A cable guard on a pulley gives way through 120° and must come back by itself. Design its return spring for the left side.

Datum: the pulley's axle, with z = 0 on the outer face of a fixed 4 mm cheek, z pointing away from the pulley.
- A 22 mm arbor surrounds the axle. A cover leaves 10 mm above the cheek and 46 mm of radius.
- A fixed screw head, 7 mm across and 4 high, stands on the cheek at x = -20, y = -17.7.
- The guard plate lies between z = -4.5 and -6.5 and can float by 0.5 mm either way. It has a 1.6 mm hole at x = 13.5, y = 24, and turns from there anticlockwise, seen from outside. A 4 mm slot in the cheek follows the hole.
- The pulley's web starts at z = -9.7.

Torque: at least 0.08 N m at rest, at most 0.4 N m at full swing. 400 a year.

The long swing calls for a soft torsion spring, in a space only 10 mm high. I use 1.4 mm spring wire, which as fitted has 4.25 turns on a mean diameter of 27 mm. The rate is 206,000 x 1.4⁴ / (64 x 27 x 4.25) = 108 N mm per radian. Wound up by 50° when fitted, it gives 0.09 N m, and 0.32 N m after another 120°.

Coiled to its fitted shape, the spring would give 0 N m at rest instead of the 0.08 N m needed. So it is coiled 50° more open, and the program draws it free, with 4.11 turns on a mean diameter of 27.9 mm: the hook's leg then stands 50° clockwise of its fitted place, seen from outside. The wire's length and the rate stay the same.

The coil is right-handed, so the guard's swing winds it tighter. Its inside then shrinks from 25.6 to about 23.6 mm, still clear of the 22 mm arbor. At a fitted pitch of 1.75 mm it stays about 1 mm below the cover.

One leg is straight, 26 mm long, and bears on the screw's head. The other runs out 24 mm and turns down in a 16.5 mm hook, through the slot and the guard plate. It ends 1.7 mm beyond the plate, so the float can't unhook it, and clears the pulley's web.

CAD program (CadQuery, mm):

```python
"""Left spring, drawn free; fitting winds it up by 50°.

z = 0 is the middle of the wire at the coil's start, 0.875 mm above the cheek's outer face.
"""

import cadquery as cq

X, Z = cq.Vector(1, 0, 0), cq.Vector(0, 0, 1)
COIL_WIRE = 1.4
COIL_R = 13.5  # radius, pitch and turns are as fitted
COIL_PITCH = 1.75
COIL_TURNS = 4.25
COIL_LEGS = (26, 24)
COIL_HOOK = 16.5
COIL_PRELOAD = 50  # degrees by which fitting winds it up
COIL_OPEN = COIL_TURNS / (COIL_TURNS - COIL_PRELOAD / 360)  # free diameter to fitted, for the same length of wire


def make_right_spring():
    """Its straight leg bears on the fixed screw's head; its hook reaches through the cheek and the guard plate."""
    helix = cq.Wire.makeHelix(COIL_PITCH * COIL_OPEN, COIL_PITCH * COIL_TURNS, COIL_R * COIL_OPEN, lefthand=True)
    coil = helix.rotate(cq.Vector(0, 0, 0), Z, 90).Edges()[0]
    start, end = coil.startPoint(), coil.endPoint()
    foot = start - X * COIL_LEGS[0]
    outward = end.cross(Z).normalized()  # the hook's leg runs on from the coil's end
    corner = end + outward * COIL_LEGS[1]
    radius = 2 * COIL_WIRE
    bend_start, bend_end = corner - outward * radius, corner - Z * radius
    path = cq.Wire.assembleEdges(
        [
            cq.Edge.makeLine(foot, start),
            coil,
            cq.Edge.makeLine(end, bend_start),
            cq.Edge.makeTangentArc(bend_start, outward, bend_end),
            cq.Edge.makeLine(bend_end, corner - Z * COIL_HOOK),
        ]
    )
    return (
        cq.Workplane("YZ", origin=foot.toTuple())
        .circle(COIL_WIRE / 2)
        .sweep(path, transition="transformed")
    )


result = make_right_spring().mirror("XZ")
```
